An emergency stop button has to stand clear of a robot's back, where anyone can hit it. This piece raises it off the back plate. Datum: the plate's outer face and the button's axis.

- The button needs a 22 mm hole. Its collar is 29.5 mm across, its mushroom head 40 mm, and its nut 26 mm across flats.
- Behind the mounting face its contact block, 36 x 30 mm, reaches 47 mm deep.
- The plate has M4 threads 26 mm from the axis on both sides, across the block's 30 mm. The lead comes through the plate on the axis, in a grommet that stands 1.5 mm out of it. To each side of the line through the threads the plate has a window, which begins 14 mm from the axis.
- The button is already fitted when the piece is screwed on from outside.
- The body shells leave a round opening of 71.6 mm.
- The surface behind the button must be yellow.
- Slaps of 300 N, rain, knocks from boxes. 20 a year.

A contact block 47 mm deep sets the height: at 50 mm it ends 3 mm above the plate, and 1.5 mm above the lead's grommet. The pod is a cup 70 mm across with 3 mm walls, 0.8 mm clear of the shells all round. Twenty a year don't justify a mould, so it is sintered in PA12 and painted yellow.

Two 14 mm posts run from the plate to the roof. Their inner sides lie 19 mm from the axis, clear of the block at 15 mm and of the nut. The wells in them are open at the top, and their nearest edge is 21.75 mm from the axis. The mushroom head ends at 20 mm, so screws and key pass beside the fitted button. When the robot is folded its back faces up, and left open the wells, 47 mm deep, would fill with rain and rust the screws. So once the screws are tight, a ribbed push-in plug for an 8.5 mm hole shuts each. The plugs are of yellow polyethylene, since they lie in the surface behind the button. Their heads are at most 11 mm across and so stay 20.5 mm from the axis, where they can be prised out past the mushroom.

A slap goes from the collar into the roof: 300 / (pi x 29.5 x 3) = 1.1 MPa in shear. Bending is worse. From collar to wall the roof spans 17.25 mm, held at both ends: 300 / (pi x 29.5) x 17.25 / 2 = 28 N mm per mm of width, and 28 x 6 / 3² = 19 MPa. Sintered PA12 breaks at about 45 MPa. The posts begin about 4 mm outside the collar and take it to the plate; about half of the rim stands over the windows and can't. The button's hole is 22.3 mm.

The part in CadQuery (millimetres):

```python
"""Stop pod. z = 0 lies on the back plate."""

import cadquery as cq

CLEAR = {2: 2.4, 2.5: 2.9, 3: 3.4, 4: 4.5, 5: 5.5, 6: 6.6, 8: 9, 10: 11}
WALL = 3
POST_D, WELL_D, POST_FLOOR = 14, 8.5, 3  # a screw post, the well in it, and what is left under the head
STOP_D = 22
STOP_POD_D = 70
STOP_POD_H = 50
STOP_POD_SCREWS = [(0, -26), (0, 26)]

inside = STOP_POD_D - 2 * WALL
cavity = cq.Workplane("XY").circle(inside / 2).extrude(STOP_POD_H - WALL)
posts = cq.Workplane("XY").pushPoints(STOP_POD_SCREWS).circle(POST_D / 2).extrude(STOP_POD_H - WALL)

pod = (
    cq.Workplane("XY")
    .circle(STOP_POD_D / 2)
    .extrude(STOP_POD_H)
    .faces(">Z")
    .edges()
    .chamfer(2)
    .cut(cavity)
    .union(posts)
)

# a yellow push-in plug keeps the rain out of each
pod = (
    pod.faces(">Z")
    .workplane(origin=(0, 0, 0))
    .pushPoints(STOP_POD_SCREWS)
    .cboreHole(CLEAR[4], WELL_D, STOP_POD_H - POST_FLOOR)
)
pod = pod.faces(">Z").workplane(origin=(0, 0, 0)).hole(STOP_D + 0.3)

result = pod
```
